Three rechargeable cells ride behind the circuit board in the head of a pipette, and users change them with bare fingers. This part holds them. We need 10,000 a year.

The pack measures 31.2 x 30 x 10.4 mm, the cells lying side by side, and weighs 23 g. Take x and y from its centre and depths from the board's rear face. The pack starts at depth 8 mm. Parts on the board need the first 6.5 mm. The lead leaves at the lower end.

Two of the board's screws, 2.2 mm with 4.2 mm heads, sit at (±12.3, -7.2) and can span 1 mm more than the board. The board is at least 34.6 mm wide from y -10.5 to 16.5.

Two charging pins, 2 mm thick, are soldered in the board at (±7, 18.2) and stand 22 mm out of it. A charging stand pushes on their ends, and they must not bend at the solder.

The cells need a firm bed that leaves room for the board's parts and for fingers. I mould a tray in PC-ABS with walls of about 1.2 mm.

The pocket is 31.7 x 30.5 mm, 0.5 mm more than the pack each way. Its walls rise 6 mm, just past the middle of the 10.4 mm cells, so the outer ones can't roll out and the upper part stays free to grasp. The lower wall drops to 2 mm high over a width of 22 mm, for the lead and fingertips.

Two legs hold the floor 6.8 mm off the board. The board's screws pass through them: 4.7 mm wells let the heads sink below the cells, down to a 1 mm foot that the screws clamp. Two 2 mm pegs near the board's upper corners keep the tray from rocking.

Two guides with 2.3 mm bores slip over the charging pins and end 3.2 mm short of their tips. A sideways push there goes into the tray and not only into the solder.

CAD program (CadQuery, mm):

```python
"""Battery tray. The pack's centre lies at x = 0, y = 32.5 and the board's rear face at z = -8.5; depth from the board runs toward -z."""

import math
import cadquery as cq

CLEAR = 2.4
SPOT = 4.7
BOARD_TOP, BOARD_T = -7.5, 1
BOARD_BACK = BOARD_TOP - BOARD_T
BOARD_SCREWS = [(x * side, y) for x, y in ((7, 4.6), (12.3, 25.3)) for side in (-1, 1)]
CELL_D, CELL_L, CELL_Y, TRAY_Z, TRAY_T, TRAY_R = 10.4, 30, 32.5, -16.5, 1.2, 0.6  # three 2/3 AAA cells
WELL_FLOOR, TRAY_FEET = 1, [(-15.2, 46.6), (15.2, 46.6)]  # under the tray's screws; on the board's corners
CONTACTS = [(-7, 50.7), (7, 50.7)]
CONTACT_D = 2
GUIDE_END = -27.3


def cone(start, end, d, draft=0.0):
    """A pin, boss or hole of diameter d at its start, widening toward its end."""
    start = cq.Vector(start)
    way = cq.Vector(end) - start
    if not draft:
        return cq.Solid.makeCylinder(d / 2, way.Length, start, way)
    return cq.Solid.makeCone(d / 2, d / 2 + way.Length * math.tan(math.radians(draft)), way.Length, start, way)


def pad(origin, width, height, depth, draft=0.0, corner=0.0):
    """A rectangular block that stands on a plane and widens away from it."""
    sections = []
    for rise in (0, depth):
        grow = abs(rise) * math.tan(math.radians(draft))
        section = cq.Sketch().rect(width + 2 * grow, height + 2 * grow)
        if corner:
            section = section.vertices().fillet(corner + grow).reset()
        sections.append(section.moved(cq.Location((0, 0, rise))))
    return cq.Workplane("XY", origin=origin).placeSketch(*sections).loft(ruled=True)


width, length, floor = 3 * CELL_D + 0.5, CELL_L + 0.5, TRAY_Z + TRAY_T
pocket = pad((0, CELL_Y, TRAY_Z), width, length, -6.1, 0.6, 0.8).faces(">Z").edges().fillet(TRAY_R)

tray = (
    pad((0, CELL_Y, TRAY_Z - 6), width + 2 * TRAY_T, length + 2 * TRAY_T, 6 + TRAY_T, 0.6, 2)
    .faces(">Z")
    .edges()
    .fillet(TRAY_R + TRAY_T)
)
for x, y in BOARD_SCREWS[2:]:
    tray = tray.union(cone((x, y, BOARD_BACK), (x, y, floor - 0.8), SPOT + 2.1, 1))
for x, y in TRAY_FEET:
    tray = tray.union(cone((x, y, BOARD_BACK), (x, y, floor - 0.8), 2, 1))
for x, y in CONTACTS:
    tray = tray.union(cone((x, y, GUIDE_END), (x, y, TRAY_Z - TRAY_R - 0.2), 4.4, 0.6))
    tray = tray.cut(cone((x, y, GUIDE_END), (x, y, floor), CONTACT_D + 0.3, 0.6))
tray = tray.cut(pocket)
tray = tray.cut(pad((0, CELL_Y - length / 2 - 0.6, TRAY_Z - 2), 22, 3, -5, 3))  # way for the lead and for fingers
for x, y in BOARD_SCREWS[2:]:
    tray = tray.cut(cone((x, y, BOARD_BACK - WELL_FLOOR), (x, y, TRAY_Z), SPOT, 1))
    tray = tray.cut(cone((x, y, BOARD_BACK), (x, y, floor), CLEAR))

result = tray
```
